- Closes a pocket in the underside of a toddler's pull toy, for good. Each toy has two such pockets, so 20,000 are needed a year.
- Datum: the toy's flat underside. The recess is 24 mm across and 8 mm deep; behind it the pocket narrows to 20 mm, leaving a shoulder. The body is sealed MDF.
- One pocket holds a loose 14 mm round bell, which must be heard and must never block its own way out. The other holds a glued cord knot that has to dry. The same piece serves both.
- Any opening stays under 5 mm, too small for a finger.
- It must lie flush and take a 90 N pull outward, since the bell is a choking hazard.
- It gets wiped with a damp cloth.

A disc that fills the recess can be pushed home against the shoulder, so only the outward pull rests on glue. I make it in beech, turned and parted off from rod in one chucking, then drilled in a jig.

It is 23.9 mm across, leaving 0.1 mm for glue, and 8 mm thick to finish flush. Chamfers of 0.5 mm lead it in from either side, so it has no wrong way round. The glued band is about π x 23.9 x 7 = 525 mm², which puts 90 N at 0.17 MPa.

Two 4.5 mm holes let out sound and damp. They sit 6.5 mm off centre. The bell can shift only 3 mm from the middle of its pocket, so its lowest point stays at least 3.5 mm from a hole's centre and it can't settle into one. The holes' outer edges reach 8.75 mm from the centre, inside the pocket's 10 mm radius, so the shoulder doesn't cover them.

The model, in CadQuery:

```python
"""Bell plug. The outer face lies on z = 0."""

import cadquery as cq

GLUE_PLAY = 0.1
PLUG_D, PLUG_T, PLUG_CHAMFER = 24, 8, 0.5
VENTS, VENT_D, VENT_R = 2, 4.5, 6.5  # let sound and damp out and no finger in; the bell cannot cover them

result = (
    cq.Workplane("XY")
    .circle((PLUG_D - GLUE_PLAY) / 2)
    .extrude(PLUG_T)
    .edges("%CIRCLE")
    .chamfer(PLUG_CHAMFER)
    .faces(">Z")
    .workplane(origin=(0, 0, PLUG_T))
    .polarArray(VENT_R, 0, 360, VENTS)
    .hole(VENT_D)
)
```
